Between shoulder and elbow of a robot arm that lifts 25 kg cartons, this link joins two turned aluminium ends, to which it is welded. Their 160 mm collars face each other 538 mm apart, and from each a pilot of 151.4 mm diameter reaches 15 mm inward; hose holders with bands for a 160 mm link are strapped round the outside, and a bundle of cables about 15 mm thick runs inside. The shoulder end sees up to 1,530 N m, as bending or, when the link stands upright and the arm swings round, as twist, sag at the wrist some 1.6 m further on should stay near 2 mm, and 100 arms are built a year.

Collars and bands fix the outside at 160 mm, so the wall is the choice. With 5 mm of 6061-T6, a steady 1,100 N m over the whole length would turn the far end by 1.2 mrad, or under 2 mm at the wrist.

Strength is no concern. At the bored end the section modulus is 78,900 mm³, so the peak gives 1,530,000 / 78,900 = 19 MPa in bending, and half of that as shear in twist, low even for aluminium softened by welding.

Drawn tube is sawn to 538 mm. Its bore is not round enough to centre the ends, so each mouth is bored true to 151.5 mm over 16 mm. That gives the pilots 0.1 mm of play and 1 mm of room at their tips. The small chamfer at each mouth leads them in.

CAD program (CadQuery, mm):

```python
"""Upper arm tube."""

import cadquery as cq

LARGE_REACH = 156
MEDIUM_REACH = 128
UPPER_ARM = 870
UPPER_R = 80
UPPER_WALL = 5
CONE_L = 22
COLLAR_L = 26
PILOT_L = 15
TUBE_SKIM = 0.75
CHAMFER = 0.5

UPPER_TUBE = (LARGE_REACH + CONE_L, UPPER_ARM - MEDIUM_REACH - COLLAR_L)
radius = UPPER_R
wall = UPPER_WALL
span = UPPER_TUBE

length, bore, seat, depth = span[1] - span[0], radius - wall, radius - wall + TUBE_SKIM, PILOT_L + 1

result = (
    cq.Workplane("XZ")
    .polyline([
        (seat, CHAMFER),
        (seat + CHAMFER, 0),
        (radius, 0),
        (radius, length),
        (seat + CHAMFER, length),
        (seat, length - CHAMFER),
        (seat, length - depth),
        (bore, length - depth),
        (bore, depth),
        (seat, depth),
    ])
    .close()
    .revolve(360, (0, 0, 0), (0, 1, 0))
)
```
